A tilting cradle of aluminium swings through 90° on two short shafts, one on each side, at every cycle of a robot.

Datum: the cradle's side face and the pivot axis.

- The cradle has a 15 H7 bore, free to a depth of 47 mm.
- A sealed ball bearing, 15 mm bore and 9 wide, begins 16 mm outside the face. Its inner ring measures 20.4 mm outside and needs a shoulder.
- The plate that holds the bearing ends 28 mm from the face.
- Between 1.5 and 11.5 mm from the face, a moving leg passes with its edge 11 mm from the axis.
- Load: up to 2.0 kN across a shaft, at the bearing, when the cradle is pressed onto its stop.
- No play is allowed in the cradle.
- 300 a year, two to a machine.

The load acts at the bearing's middle, 20.5 mm from the cradle, and bends the shaft with 41 N m. At the 15 mm root that is 124 MPa. 42CrMo4 carries it with a reserve for the sharp corner and for repeated swings.

The part is turned from bar in three steps. A spigot 30 long and 15.03 mm in diameter is pressed into the cradle. The H7 bore may be up to 0.018 mm over size, which leaves 0.012 to 0.03 mm of interference. The cradle's hub, 25 mm thick, then grips the spigot with 21 to 51 MPa. The load takes up to 23 MPa off that at the bore's mouth, so in the widest bore the press fit alone could work loose. The spigot is therefore pressed in with high-strength retaining compound, which keeps it free of play. A collar 16 long sets the bearing's distance. It is 19 mm in diameter: enough of a shoulder for the inner ring, clear of the outer one, and 1.5 mm away from the moving leg.

The journal is 15.01 mm, a light press fit, and 11 long, so it reaches through the bearing and ends 1 mm inside the plate. Spigot and journal are ground, since both fits are a matter of hundredths. Their ends have lead-ins of 0.5 mm.

CAD program (CadQuery, mm):

```python
"""Trunnion. The spigot that is pressed into the cradle lies below z = 0."""

import cadquery as cq

LEAD_IN = 0.5
FORK_GAP = 138
BEARING_BORE = 15
BEARING_W = 9
CRADLE_W = 106
SPIGOT_L, TRUNNION_PRESS = 30, 0.03

spigot = BEARING_BORE + TRUNNION_PRESS
collar = 19
collar_l = (FORK_GAP - CRADLE_W) / 2
journal = BEARING_BORE + 0.01  # journal k6
journal_l = BEARING_W + 2

result = (
    cq.Workplane("XY", origin=(0, 0, -SPIGOT_L))
    .circle(spigot / 2)
    .extrude(SPIGOT_L)
    .faces("<Z")
    .edges()
    .chamfer(LEAD_IN)
    .union(cq.Workplane("XY").circle(collar / 2).extrude(collar_l))
    .union(
        cq.Workplane("XY", origin=(0, 0, collar_l))
        .circle(journal / 2)
        .extrude(journal_l)
        .faces(">Z")
        .edges()
        .chamfer(LEAD_IN)
    )
)
```
